The brush head under a cleaning robot tilts to follow the floor. This part closes the gearbox at one end of the head and hangs that end in the chassis. Positions are (back, up) from the brush roller's axis; depth is from the gearbox's rim, positive outward.

- Rim corners: (-27, -11.5), (76, -11.5), (76, 8), (60, 24), (-23, 24), (-27, 18), rounded by 3 mm.
- Screws, 2.2 mm with heads 1.8 high: (-23.4, -7.9), (39, -7.9), (63, 11).
- Chassis wall from depth 4.0 to 7.2, with two round-bottomed seats, open upward: a pivot 6.4 wide centred at (70, 0), and a stop 5.6 wide at back 48, its bottom 4.1 below the roller's axis. A strap screwed on top closes the pivot seat. The head may sag 2 degrees.
- A 2 mm gear pin at (10.3, 7.2) ends at depth 2.0.
- The roller's gear, end face at depth -6 and hollow to 4.2 mm across, must not creep outward.
- Load on the seats: 10 N. Made 50,000 times a year.

One moulding can be lid, hinge and stop at once, so I make it in ABS. The plate is 1.8 mm thick. With the screw heads on it that makes 3.6, just inside the 4.0 to the chassis wall.

A 6 mm pin turns in the pivot seat. A 9 mm collar round its root ends 0.2 short of the wall and keeps the head from sliding sideways. The second pin, 5.1 across, stands 0.7 above the bottom of its seat. At 22 mm from the pivot that is the 2 degrees of sag. Both pins are hollow, with walls of about 1.5, so that they don't sink or warp the plate. They are hardly loaded: 10 N acts less than 4 mm from the plate.

Inside, a finger reaches to 0.3 from the roller gear's face. It stands 4 mm off the axis, because the gear is hollow in the middle. A low boss outside gives the gear pin's tip its depth.

CAD program (CadQuery, mm):

```python
"""Drive cover. x runs back from the robot's front and y up from the floor, with the roller's axis at (108, 22); z runs outward, with the gearbox's rim at 17."""

import math
import cadquery as cq

DRAFT, RIB_DRAFT = 1.0, 0.6
SMALL_CLEAR = 2.4
BELLY_Z = 10.5
MODULE = 0.7
PINION_TEETH = 12
HEAD_X = -5
HEAD_W = 160
HEAD_X1 = HEAD_X + HEAD_W / 2
HEAD_BAY_X = 96
HEAD_PIVOT = (178, 22)
HEAD_STOP = (156, 21.2)
HEAD_PIN_D = 6
ROLLER = (108, 22)
SIDE_PLATE = [(81, BELLY_Z), (184, BELLY_Z), (184, 30), (168, 46), (85, 46), (81, 40)]
DRIVE_DEPTH, DRIVE_SCREWS = 17, [(84.6, 14.1), (147, 14.1), (171, 33)]
ROLLER_TEETH = 24


def polar(at, r, angle):
    return at[0] + r * math.cos(math.radians(angle)), at[1] + r * math.sin(math.radians(angle))


IDLER = polar(ROLLER, MODULE * (PINION_TEETH + ROLLER_TEETH) / 2, 35)


def post(x, y, d, z0, z1, draft):
    h = abs(z1 - z0)
    return cq.Solid.makeCone(
        d / 2, d / 2 - h * math.tan(math.radians(draft)), h, cq.Vector(x, y, z0), cq.Vector(0, 0, z1 - z0)
    )


def bore(x, y, d, z0, z1, lead=0.3):
    """A hole from z0 with a lead-in chamfer there."""
    way = math.copysign(lead, z1 - z0)
    return (
        cq.Workplane("XZ", origin=(x, y, 0))
        .polyline([(0, z0), (d / 2 + lead, z0), (d / 2, z0 + way), (d / 2, z1), (0, z1)])
        .close()
        .revolve(360, (0, 0), (0, 1))
    )


face, end = DRIVE_DEPTH + 1.8, HEAD_BAY_X + 3.2 - HEAD_X1

plate = cq.Workplane("XY", origin=(0, 0, DRIVE_DEPTH)).polyline(SIDE_PLATE).close().extrude(1.8).edges("|Z").fillet(3)
pivot_boss = cq.Workplane("XY", origin=(*HEAD_PIVOT, face)).circle(9 / 2).extrude(HEAD_BAY_X - 0.2 - HEAD_X1 - face)
idler_boss = cq.Workplane("XY", origin=(*IDLER, face)).circle(5 / 2).extrude(1.2)
screws = cq.Workplane("XY").pushPoints(DRIVE_SCREWS).circle(SMALL_CLEAR / 2).extrude(30)

result = (
    plate
    .union(pivot_boss)
    .union(idler_boss)
    .union(post(*HEAD_PIVOT, HEAD_PIN_D, face, end, RIB_DRAFT))
    .union(post(*HEAD_STOP, HEAD_PIN_D - 0.9, face, end, RIB_DRAFT))
    .union(post(*polar(ROLLER, 4, 215), 2.8, DRIVE_DEPTH, 11.3, DRAFT))
    .cut(screws)
    .cut(bore(*IDLER, 2.05, DRIVE_DEPTH, 19.05))
    .cut(post(*HEAD_PIVOT, 2.8, DRIVE_DEPTH, 30, RIB_DRAFT))
    .cut(post(*HEAD_STOP, 2.1, DRIVE_DEPTH, 30, RIB_DRAFT))
)
```
